When a two-wheeled robot starts hard, its nose lifts and its tail drops. This part meets the floor first and slides until the nose comes down.

Datum: the floor under the axle.

- The hull's flat underside is 11 up. Two M2 threads open downward in it, 58 behind the axle and 13 to each side.
- The nose may rise by 7° at most.
- The robot also climbs 1:12 ramps. With the wheels at the ramp's foot, the part must stay clear of the level floor behind.
- It may carry the whole robot, 4 N, while sliding over floor joints.
- No metal may touch the floor, even after some wear.
- Thirty are needed a year, for indoor use.

Two angles fix the depth. At the foot of the ramp a sole that ends 62 behind the axle sinks 62 / 12 = 5.2, so it must start higher than that. I make the skid 5 deep, which leaves 6 below it and 0.8 in hand on the ramp. It then catches the tail at atan(6 / 62) = 5.5°.

The plan is a rounded bar, 38 by 12, with a 2 mm radius round the sole, so that it rides over joints from any side.

The screw heads sit in recesses 2.2 deep. A pan head is 1.6 high, so 0.6 can wear away before steel shows. Beneath each head 2.8 of material remains, ample for 4 N.

It is a PETG print made sole up, which keeps the recesses free of supports. Eight solid layers at the sole give it a skin to wear.

The part in CadQuery (millimetres):

```python
"""Tail skid. Stands as it is printed, with its sole up."""

import cadquery as cq

M2_CLEAR = 2.4
SKID_SCREW_X = 13
SKID_W = 12
SKID_H = 5
SKID_EDGE_R = 2
SKID_T, SKID_RECESS_D = 2.8, 4.8  # under the sunk screw heads

skid = (
    cq.Workplane("XY")
    .slot2D(2 * SKID_SCREW_X + SKID_W, SKID_W)
    .extrude(SKID_H)
    .faces(">Z")
    .edges()
    .fillet(SKID_EDGE_R)
    .faces(">Z")
    .workplane(origin=(0, 0, SKID_H))
    .pushPoints([(-SKID_SCREW_X, 0), (SKID_SCREW_X, 0)])
    .cboreHole(M2_CLEAR, SKID_RECESS_D, SKID_H - SKID_T)
)

result = skid
```
